At the nose of a 160 kg driverless rink vehicle, this part carries the bumper, a forward-looking radar and the front lifting sling, and joins them to two stainless frame tubes. The tubes are 30 mm wide, end in one vertical plane 51.5 mm either side of the centre line, and span 215 to 265 mm above the ice; behind that plane, four M6 rubber mounts sit at 29.4 and 69.4 mm, 70 mm off centre, and two M12 switches at 49.4 mm, 30 mm off centre, the mounts under and the switches through a seat plane that is 68 mm above the ice at the tube ends and falls 3° rearward. These places are measured in the seat plane, and mounts and switches stand square to it. The radar sits 120 mm up, with M4 screws 72 mm apart and a central lead; the bumper can push back with 730 N at 90 mm height, in meltwater, and we need 20 a year.

The radar sits below the tube ends and the mounts below and behind them, so one bent plate does the job: an upright face across both tubes and a foot under them. I choose 6 mm stainless 304, laser-cut and bent, because it welds to the frame and needs no coating.

The plate is 180 mm wide, which leaves about 17 mm of metal outside each mount hole. The foot follows the 3° seat plane, so the rubber mounts sit square. The bend has a 12 mm inner radius, two thicknesses.

A 100 × 70 mm window with 20 mm corners takes the sling above the radar. It also makes the weakest section, about 82 mm of metal at its upper corners. A 730 N push, 117 mm below that section, gives 85 N·m over 495 mm³, or about 173 MPa. That is under the steel's yield of about 205 MPa, with little to spare. The window's top edge stands at 220 mm, 5 mm above the tubes' undersides, so its corners bare about 9 mm of each tube's lower inner edge. The weld stops there and runs round the other 145 mm or so.

The radar's M4 holes are tapped in the plate. Mounts and switches get clearance holes.

The model, in CadQuery:

```python
"""Bumper bracket. x = 0 is the centre line, y runs to the tail and z up from the ice; the tubes end at y = -806."""

import math
import cadquery as cq

WALL = 4  # the bumper's wall
BUMPER_Y = -690
BUMPER_Z = 36
BUMPER_DRAFT = 3
BUMPER_HOLES, BUMPER_PLATE_T = [(x, y) for x in (-70, 70) for y in (-778, -738)], 2
CUSHION = (20, 20, 2)
BUMPER_SWITCHES = [(x, -758) for x in (-30, 30)]
SWITCH_HOLE = 12.5
CLEAR = {3: 3.4, 4: 4.5, 5: 5.5, 6: 6.6, 8: 9, 10: 11}
TUBE = 30
PLATE = 6
SPINE_H = 50
RAIL_BOTTOM = 185
CROSS_TOP = RAIL_BOTTOM + TUBE
SPINE_TOP = CROSS_TOP + SPINE_H
SPINE_FROM = -806
BRACKET, BRACKET_WINDOW = (180, PLATE, 86), (100, 70, 185)  # the bumper's bracket: width, thickness, foot; its window: width, height, middle
RADAR_Z = 120
RADAR_SCREWS = 72
RADAR_LEAD = 12


def over_bumper_floor(y, height):
    """A corner of a sheet that lies so high over the bumper's underside, as (y, z)."""
    slope = math.tan(math.radians(BUMPER_DRAFT))
    return y, BUMPER_Z + (BUMPER_Y - y) * slope + height * math.hypot(1, slope)


BRACKET_Y, CUSHION_AT = SPINE_FROM - BRACKET[1], WALL + BUMPER_PLATE_T  # the bracket's front; the rubber mounts' feet over the bumper's underside
FOOT_AT = CUSHION_AT + CUSHION[1]

width, thickness, foot = BRACKET
draft_sin, draft_cos = math.sin(math.radians(BUMPER_DRAFT)), math.cos(math.radians(BUMPER_DRAFT))

# Bent sheet; the bend's inner radius is two thicknesses
outer = over_bumper_floor(BRACKET_Y, FOOT_AT)
inner = over_bumper_floor(BRACKET_Y + thickness, FOOT_AT + thickness)
toe = over_bumper_floor(BRACKET_Y + foot, FOOT_AT)
bracket = (
    cq.Workplane("YZ")
    .polyline([
        (BRACKET_Y, SPINE_TOP + 5),
        outer,
        toe,
        (toe[0] + thickness * draft_sin, toe[1] + thickness * draft_cos),
        inner,
        (BRACKET_Y + thickness, SPINE_TOP + 5),
    ])
    .close()
    .extrude(width / 2, both=True)
    .edges(cq.selectors.NearestToPointSelector((0, *outer)))
    .fillet(3 * thickness)
    .edges(cq.selectors.NearestToPointSelector((0, *inner)))
    .fillet(2 * thickness)
)

# Screws and switches, square to the bumper's flat underside
bumper_floor = cq.Plane(origin=(0, BUMPER_Y, BUMPER_Z), xDir=(1, 0, 0), normal=(0, draft_sin, draft_cos))
for places, d in ((BUMPER_HOLES, CLEAR[6]), (BUMPER_SWITCHES, SWITCH_HOLE)):
    bracket = bracket.cut(
        cq.Workplane(bumper_floor)
        .workplane(offset=FOOT_AT)
        .pushPoints([(x, (y - BUMPER_Y) / draft_cos) for x, y in places])
        .circle(d / 2)
        .extrude(10, both=True)
    )

# The radar's lead and its two screws
radar = cq.Workplane("XZ", origin=(0, BRACKET_Y, RADAR_Z))
bracket = bracket.cut(radar.circle(RADAR_LEAD / 2).extrude(10, both=True))
bracket = bracket.cut(
    radar.pushPoints([(-RADAR_SCREWS / 2, 0), (RADAR_SCREWS / 2, 0)]).circle(4 / 2).extrude(10, both=True)
)

# Window
window = (
    cq.Workplane("XZ", origin=(0, SPINE_FROM, BRACKET_WINDOW[2]))
    .rect(*BRACKET_WINDOW[:2])
    .extrude(thickness)
    .edges("|Y")
    .fillet(20)
)
bracket = bracket.cut(window)

result = bracket
```
